On each piston of a small air gripper a ring magnet, 9.5 mm across and 2.5 mm thick, signals position to outside switches. This part holds it on the rod. Measured from the end of the 6.9 mm step that carries the magnet, the rod has a 5.6 mm groove for 1.6 mm, then a 6.02 mm land up to 6.25 mm, where a rubber stop begins.

The stop, 1.5 mm thick, meets the cylinder's cover and passes 30 N back through this part to the step, never through the magnet. The cylinder is 10 mm in bore. At the end of the stroke, air must get in from the side within 6 mm of the cover. The magnet's field must reach the switches. 6,000 a year.

The part has to be non-magnetic, or it would draw the field away from the switches, so I turn it from C360 brass bar and ream the bore to 6.00 mm. That gives 0.02 mm of press on the land and needs no thread or glue.

Its length is the full 6.25 mm from step to rubber stop. The first 2.25 mm is a flange of 9.8 mm, which covers the magnet's face and clears the cylinder by 0.1 mm all round. The remaining 4 mm is a neck of 8.2 mm, so air can enter around it when the piston stands at the cover.

The flange lands on the rim of the step, outside its own bore chamfer. That ring, 6.6 to 6.9 mm across, has 3.2 mm² and carries the 30 N at about 9 MPa. Both bore ends are chamfered 0.3 mm to start the press.

The part in CadQuery (millimetres):

```python
"""Magnet seat. Its flange, which shuts the magnet in, stands on z = 0."""

import cadquery as cq

STROKE = 10  # of each finger
GAP_CLOSED = 56
MID_STROKE = (GAP_CLOSED + STROKE) / 2  # from a finger to its piston's and its rack's middle
GUIDE_D = 6  # bore of this part, and of the bushes that guide the rod
LOOSE = 0.2  # of seats that locate nothing
LEAD, SMALL_EDGE = 0.3, 0.2  # lead-in chamfer, broken edge
BORE_D, CHAMBER_L = 10, 32
BUMPER_T = 1.5
STACK_L = CHAMBER_L - STROKE - 2 * BUMPER_T  # between the bumpers
PISTON_D, PISTON_L = BORE_D - LOOSE, 10
NECK_D, NECK_L = 8.2, 4  # leaves the air drillings open at the stroke's ends
MAGNET_T = 2.5
MAGNET_PLAY = 0.25
STACK_START, STACK_END = MID_STROKE - STACK_L / 2, MID_STROKE + STACK_L / 2
PISTON_END = STACK_START + PISTON_L
STEP_END = PISTON_END + MAGNET_T + MAGNET_PLAY
CARRIER_L = STACK_END - STEP_END


def half_section(*points):
    """The sketch that a round feature is revolved from, through points (diameter, z)."""
    return cq.Workplane("XZ").polyline([(d / 2, z) for d, z in points]).close()


flange = CARRIER_L - NECK_L
seat = half_section(
    (GUIDE_D, LEAD), (GUIDE_D + 2 * LEAD, 0), (PISTON_D - 2 * LEAD, 0), (PISTON_D, LEAD),
    (PISTON_D, flange - LEAD), (PISTON_D - 2 * LEAD, flange),
    (NECK_D, flange), (NECK_D, CARRIER_L - SMALL_EDGE), (NECK_D - 2 * SMALL_EDGE, CARRIER_L),
    (GUIDE_D + 2 * LEAD, CARRIER_L), (GUIDE_D, CARRIER_L - LEAD),
).revolve(360, (0, 0, 0), (0, 1, 0))

result = seat
```
